- Closes either end of a round muffler body and holds the pipe that passes through it. The same piece must serve both ends.
- Datum: the cap's outermost face at its rim; depths count into the body.
- Body: 97 mm bore, wall 1.5 mm in two separate layers. Their ends are hooked outward to 106 mm across, starting 1.5 mm deep, with tips 6.75 mm deep.
- Pipe: 50 mm outside diameter, on the body's axis. A wider tube round it starts 18 mm deep.
- A cone with a 109.4 mm bore slips over the rim at the upper end.
- The joint to the body must seal without a gasket.
- Water must drain through the cap at both ends, with the body upright.
- Tilting moment from the pipe: roughly 10 Nm, an estimate. Gas reaches 650 °C.
- 6,000 a year.

One pressed piece does both jobs: a collar for the pipe and a rim that folds round the body's hooks. It is 1.5 mm stainless 430, blanked, drawn and pierced with a flat flange. The flange is curled and rolled into a double seam after fitting.

The finished rim is 109 mm across and 9 mm wide, and grips the hooks over 3 mm. The web sits 10 mm below the rim, so the pan's wall lies against the bore and backs the seam from inside.

The collar has a 50.4 mm bore, 0.2 mm clear a side. It points outward and ends 2 mm beyond the rim, where a weld can reach it. The bends on both sides of the web have a 3 mm inside radius for drawing. A 4 mm hole, 37 mm from the axis, lies in the flat web and drains it whichever way up the cap is fitted.

The part in CadQuery (millimetres):

```python
"""End cap."""

import cadquery as cq

T = 1.5  # the usual sheet and tube wall
SLIP = 0.2  # a side, where one round piece slides over another
PIPE_R = 25
JACKET_R = 50
BORE_R = JACKET_R - T
SEAM_W = 9
HOOK_R = 1.5 * T
HOOK_L = SEAM_W - T - 2 * HOOK_R
CAP_RECESS, CAP_COLLAR, DRAW_R = 10, 12, 3
WEEP_D, WEEP_R = 4, 37  # the lower cap's hole drains the body, the upper one's the hollow under the cone


def make_round(section):
    """A round sheet piece from its section of (radius, height)."""
    return section.revolve(360, (0, 0, 0), (0, 1, 0))


def cap_section(flange=None):
    """The cap's section; before seaming, its rim is a flat flange, wider than the shell's."""
    bore, floor = PIPE_R + SLIP, -CAP_RECESS - T
    top = -CAP_RECESS + CAP_COLLAR
    bend = DRAW_R + T
    pan = (
        cq.Workplane("XZ")
        .moveTo(bore, top)
        .lineTo(bore, floor + bend)
        .tangentArcPoint((bend, -bend))
        .lineTo(BORE_R - bend, floor)
        .tangentArcPoint((bend, bend))
        .lineTo(BORE_R, -T - HOOK_R)
    )
    if flange:
        rim = (
            pan.tangentArcPoint((HOOK_R, HOOK_R))
            .line(flange, 0)
            .line(0, T)
            .line(-flange, 0)
            .tangentArcPoint((-HOOK_R - T, -HOOK_R - T))
        )
    else:
        rim = (
            pan.tangentArcPoint((2 * HOOK_R, 0))
            .line(0, -HOOK_L)
            .tangentArcPoint((-2 * (HOOK_R - T), 0))
            .line(0, HOOK_L)
            .line(-T, 0)
            .line(0, -HOOK_L)
            .tangentArcPoint((2 * HOOK_R, 0))
            .line(0, HOOK_L)
            .tangentArcPoint((-2 * (HOOK_R + T), 0))
        )
    return (
        rim.lineTo(BORE_R - T, floor + bend)
        .tangentArcPoint((-DRAW_R, -DRAW_R))
        .lineTo(bore + bend, floor + T)
        .tangentArcPoint((-DRAW_R, DRAW_R))
        .lineTo(bore + T, top)
        .close()
    )


flange = None

cap = (
    make_round(cap_section(flange))
    .copyWorkplane(cq.Workplane("XY"))
    .pushPoints([(WEEP_R, 0)])
    .hole(WEEP_D)
)

result = cap
```
